Design the body of a robot's wrist drive. Depths run back from the output bearing's front face.

- Bearing 30 × 55 × 10 mm, at depth 0 to 10, clamped by a 66 mm ring with twelve M2.5 screws on a 60.5 mm circle, every 30°.
- A 43 mm cup turns behind it.
- Reducer ring, 59.99 mm across, front face at depth 21.5; twelve M3 screws from behind on a 54 mm circle, every 30° from 15°.
- Motor plate, 59.98 mm, with radial M2.5 threads at depth 53.8, at 105, 255 and 345°.
- The forearm's plug, 59.96 mm and 7.5 mm long, enters from depth 64, with radial M3 threads at depth 59.5, at 0, 60, 120, 240 and 300°.

Peak torque 37 N m, tilting load 22 N m. The 180 W motor has no fan. Twenty a year.

Reducer, motor and plug all fit 60 mm, so one straight 60 mm bore from the back takes them in turn. The bearing enters from the front. Between them a 47 mm neck, 11.5 mm long, clears the turning cup, backs the bearing and holds the reducer's threads.

The bearing's seat is 0.1 mm shallower than the bearing, so the front ring clamps it and not the housing. Outside is 66 mm, level with that ring, which leaves a 3 mm wall. The five plug screws share 37 N m at 30 mm radius, about 250 N each. Radial holes are countersunk, with the heads just under the surface.

Heat must leave through the wall, so it is aluminium, 6061-T6. Five grooves, 2 mm wide and 1 mm deep, add about 15% to its surface. The body is turned; end holes are milled, and radial ones drilled in a jig.

The part in FreeCAD (millimetres):

```python
"""Wrist housing: z = 0 on the output bearing's front face, and the body below, so a depth of 10 is z = -10."""

from math import cos, hypot, radians, sin

import FreeCAD as App
import Part
from FreeCAD import Vector

LEAD = 0.5  # lead-in chamfer
NIP = 0.1  # a clamped bearing ring stands this far proud of its seat
PITCH = {2: 0.4, 2.5: 0.45, 3: 0.5, 4: 0.7, 5: 0.8, 6: 1.0, 16: 1.5, 20: 1.5, 25: 1.5}
CLEAR = {2.5: 2.9, 3: 3.4, 4: 4.5, 5: 5.5, 6: 6.6, 8: 9}
SUNK_HEAD = 2.24  # ISO 10642: head over thread diameter
SUNK_UNDER = 0.2  # a countersunk head lies this far under a round wall
MODULE_D, MODULE_BORE = 66, 60
RINGS, RING_PITCH, RING_W, RING_DEEP = 5, 4.5, 2, 1
SEAM_AT, SEAM_W, SEAM_DEEP = 28, 1, 0.4  # a fine line round the plain half of the standard body; the short one has none
OUT_BEARING = (30, 55, 10)  # crossed roller
HUB_BACK = 13
RETAINER_PCD = 60.5
TWELVE = range(0, 360, 30)
CUP = {False: 21.5, True: 8.5}  # flexspline depth: standard, and short for the wrist
SPLINE_W = 6.5
SPLINE_PCD = 54
SPLINE_ANGLES = range(15, 360, 30)
MOTOR_60 = {False: (60, 13, 4, 43, 33, 14), True: (60, 10, 4, 43, 33, 11)}  # diameter, stack, end winding, stator bore, rotor bore, rotor length
REAR_PLATE_AT = 26.6
REAR_FACE = 31
REAR_SCREW_AT, REAR_SCREWS = (REAR_PLATE_AT + REAR_FACE) / 2, (75, 195, 345)  # three radial M2.5 in the last ring hold the rear plate, one way only
SOCKET_L = 8
RADIAL_AT = 4.5
SIX, WRIST_FIVE = (0, 60, 120, 180, 240, 300), (0, 60, 120, 240, 300)


def ring(pcd, angles, centre=(0, 0)):
    return [(centre[0] + pcd / 2 * cos(radians(a)), centre[1] + pcd / 2 * sin(radians(a))) for a in angles]


def turn(*corners):
    """Revolves (radius, z) corners about Z; a third number chamfers that corner."""
    points = []
    for k, (r, z, *cut) in enumerate(corners):
        for other in (corners[k - 1], corners[(k + 1) % len(corners)]) if cut else ():
            share = cut[0] / hypot(other[0] - r, other[1] - z)
            points.append(Vector(r + (other[0] - r) * share, 0, z + (other[1] - z) * share))
        if not cut:
            points.append(Vector(r, 0, z))
    profile = Part.Face(Part.makePolygon(points + [points[0]]))
    return profile.revolve(Vector(0, 0, 0), Vector(0, 0, 1), 360)


def on(normal, level, spots=((0, 0),)):
    """Places on a face that looks along +Z or -Z, each a point and the direction into the material; spots are (x, y)."""
    inward = Vector(0, 0, -1 if normal == "+Z" else 1)
    return [(Vector(x, y, level), inward) for x, y in spots]


def round_wall(d, z, angles=SIX):
    return [(Vector(x, y, z), Vector(-x, -y, 0)) for x, y in ring(d, angles)]


def drill(body, places, d, depth):
    return body.cut([Part.makeCylinder(d / 2, depth, point, inward) for point, inward in places])


def tap(body, places, m, depth):
    """A blind thread, with the tap drill's run-out under it."""
    body = drill(body, places, m, depth)
    return drill(body, places, m - PITCH[m], depth + 2 * PITCH[m])


def sink(body, places, d, top):
    return body.cut([Part.makeCone(top / 2, d / 2, (top - d) / 2, point, inward) for point, inward in places])


def radial_sinks(body, d, z, angles=SIX, m=3):
    body = drill(body, round_wall(d + 1, z, angles), CLEAR[m], 4.5)
    return sink(body, round_wall(d + 1, z, angles), CLEAR[m], m * SUNK_HEAD + 2 * SUNK_UNDER + 1)


def spline_back(short=False):
    return -(HUB_BACK + CUP[short] + SPLINE_W)


def shorter(short):
    """What the wrist's shorter motor saves behind the circular spline."""
    return MOTOR_60[False][1] - MOTOR_60[short][1]


def module_length(short=False):
    return REAR_FACE - shorter(short) + SOCKET_L - spline_back(short)


def ring_groove(r, z, width, deep=RING_DEEP):
    """Corners of a groove in a turned wall, from z on."""
    return [(r, z), (r - deep, z), (r - deep, z + width), (r, z + width)]


def rear_screws_at(short):
    return spline_back(short) + shorter(short) - REAR_SCREW_AT


short = True

r, end, spline = MODULE_D / 2, -module_length(short), spline_back(short) + SPLINE_W
seam = [] if short else ring_groove(r, -SEAM_AT, -SEAM_W, SEAM_DEEP)
grooves = [corner for k in reversed(range(RINGS)) for corner in ring_groove(r, rear_screws_at(short) + RING_W / 2 + k * RING_PITCH, -RING_W)]
rear_angles = [a - 90 * short for a in REAR_SCREWS]

housing = turn((OUT_BEARING[1] / 2, -NIP, LEAD), (r, -NIP, LEAD), *seam, *grooves, (r, end, 0.3), (MODULE_BORE / 2, end, LEAD),
               (MODULE_BORE / 2, spline), (23.5, spline), (23.5, -OUT_BEARING[2]), (OUT_BEARING[1] / 2, -OUT_BEARING[2]))
# the start of the revolve lies under a rear screw, so that it doesn't split the last ring's floor
housing.rotate(Vector(0, 0, 0), Vector(0, 0, 1), rear_angles[0])
housing = tap(housing, on("+Z", 0, ring(RETAINER_PCD, TWELVE)), 2.5, 6)
housing = tap(housing, on("-Z", spline, ring(SPLINE_PCD, SPLINE_ANGLES)), 3, 7.5)
housing = radial_sinks(housing, MODULE_D, end + RADIAL_AT, WRIST_FIVE if short else SIX)
housing = radial_sinks(housing, MODULE_D, rear_screws_at(short), rear_angles, 2.5)

result = housing
Part.show(result)
```
